The lower half of the upright link on a wearable lifting arm joins two parallel bars to a tube that carries the forearm. From the lower pin as datum, the second pin is 150 mm up the link, which leans 9 degrees back toward the wearer. Both are 10 mm pins in flanged bushes, 12 mm outside with 1 mm flanges, inside forks 19.8 mm wide. The tube's forked end, 17.6 mm wide inside, is held by two M5 bolts, at 315 and 345 mm. Loosened, they must let the tube tip forward by up to 30 degrees about the lower bolt. The forearm can push sideways with 100 N at 675 mm, and down with 150 N. The wearer feels its weight at every move. Five are wanted a year.

One thickness serves both joints. Two flanges and 0.4 mm of play inside 19.8 mm leave 17.4 mm, which also slips into the 17.6 mm tube fork with just enough gap for the bolts to squeeze shut.

I mill it from 7075, 14 mm wide, with 22 mm eyes round the bushes. The head has a 5.1 mm hole for the pivot bolt and a curved slot at 30 mm radius for the other. The slot's 30 degrees are the range, and its ends are the stops.

A solid bar is heavier than it need be, so two long slots, 9.4 mm wide, are cut through from the edge and leave two 4 mm strips. Just above the upper pin the sideways push gives 100 N × 0.505 m = 50 N m, or 85 MPa in the strips. Shear along the slot bends each strip by about as much again, so the push makes some 170 MPa with the tube straight. Because the link leans, the 150 N down adds 150 N × 0.505 m × sin 9° = 12 N m across the strips' 14 mm width, or 45 MPa, which makes some 215 MPa in all. Tipped forward, the push also twists the strips with up to 100 N × 180 mm = 18 N m, while the 150 N bends them forward with up to 150 N × 126 mm = 19 N m, and that case has to be tested with both loads at once.

The part in FreeCAD (millimetres):

```python
"""Upright bar, drawn lying flat: the origin is on the lower pin's axis, up the link is +Y and forward is +X."""

import math
import FreeCAD as App
import Part
from FreeCAD import Vector


def polar(radius, degrees):
    return Vector(radius * math.cos(math.radians(degrees)), radius * math.sin(math.radians(degrees)), 0)


RAIL_BAR = 20
RAIL_BAR_WALL = 1.2
BAR_STEP = 150
EYE_D = 20
PLAY = 0.2
BAR_BUSH_D = 12
TUBE_W, TUBE_WALL = RAIL_BAR, RAIL_BAR_WALL
LINK_T = TUBE_W - 2 * TUBE_WALL - PLAY
UPRIGHT_W, UPRIGHT_SLOTS, UPRIGHT_SLOT_W = 14, [(20, 130), (170, 296)], 9.4
KNEE_Z = 315
KNEE_R = 30
KNEE_END = 30
KNEE_HOLE = 5.1
KNEE_SLOT = (KNEE_R, 90 - KNEE_END, KNEE_END, KNEE_HOLE + 0.1)
HOLLOW_R = 6.5


def arc_face(arcs):
    """A face bounded by (centre, radius, start, end) arcs, with straight lines across the gaps."""
    edges = []
    for (c, r, start, end), (c2, r2, start2, _) in zip(arcs, arcs[1:] + arcs[:1]):
        last, following = c + polar(r, end), c2 + polar(r2, start2)
        edges.append(Part.Arc(c + polar(r, start), c + polar(r, (start + end) / 2), last).toShape())
        if last.distanceToPoint(following) > 1e-6:
            edges.append(Part.LineSegment(last, following).toShape())
    return Part.Face(Part.Wire(edges))


def arc_slot(centre, radius, start, sweep, width):
    """A curved slot about a centre."""
    end = start + sweep
    return arc_face([
        (centre, radius + width / 2, start, end),
        (centre + polar(radius, end), width / 2, end, end + 180),
        (centre, radius - width / 2, end, start),
        (centre + polar(radius, start), width / 2, start + 180, start + 360),
    ])


pins, knee = [Vector(0, 0, 0), Vector(0, BAR_STEP, 0)], Vector(0, KNEE_Z, 0)
low, high = pins
half = UPRIGHT_W / 2
eye_r = EYE_D / 2 + 1

# the inside corners, which a cutter leaves round
side = half + HOLLOW_R
rise = math.sqrt((eye_r + HOLLOW_R) ** 2 - side ** 2)
turn = math.degrees(math.atan2(rise, side))
knee_hollow = knee + Vector(side, -side * math.tan(math.radians(KNEE_END / 2)), 0)

# anticlockwise from the lower eye
outline = arc_face([
    (low, eye_r, 180 - turn, 360 + turn),
    (low + Vector(side, rise, 0), HOLLOW_R, 180 + turn, 180),
    (high + Vector(side, -rise, 0), HOLLOW_R, 180, 180 - turn),
    (high, eye_r, -turn, turn),
    (high + Vector(side, rise, 0), HOLLOW_R, 180 + turn, 180),
    (knee_hollow, HOLLOW_R, 180, 180 - KNEE_END),
    (knee + polar(KNEE_R, 90 - KNEE_END), half, -KNEE_END, 90 - KNEE_END * 3 / 4),
    (knee + polar(KNEE_R, 90 - KNEE_END / 2), half, 90 - KNEE_END * 3 / 4, 90 - KNEE_END / 4),
    (knee + polar(KNEE_R, 90), half, 90 - KNEE_END / 4, 180),
    (high + Vector(-side, rise, 0), HOLLOW_R, 0, -turn),
    (high, eye_r, 180 - turn, 180 + turn),
    (high + Vector(-side, -rise, 0), HOLLOW_R, turn, 0),
    (low + Vector(-side, rise, 0), HOLLOW_R, 0, -turn),
])
bar = outline.extrude(Vector(0, 0, LINK_T))

cuts = [Part.makeCylinder(BAR_BUSH_D / 2, LINK_T, pin) for pin in pins]
cuts.append(Part.makeCylinder(KNEE_HOLE / 2, LINK_T, knee))
cuts.append(arc_slot(knee, *KNEE_SLOT).extrude(Vector(0, 0, LINK_T)))

for start, end in UPRIGHT_SLOTS:
    slot = arc_face([
        (Vector(start, LINK_T / 2, 0), UPRIGHT_SLOT_W / 2, 90, 270),
        (Vector(end, LINK_T / 2, 0), UPRIGHT_SLOT_W / 2, 270, 450),
    ])
    # stand the profile up in the YZ plane
    slot.Placement = App.Placement(Vector(-EYE_D, 0, 0), App.Rotation(Vector(1, 1, 1), 120))
    cuts.append(slot.extrude(Vector(2 * EYE_D, 0, 0)))

for tool in cuts:
    bar = bar.cut(tool)

result = bar.removeSplitter()
Part.show(result)
```
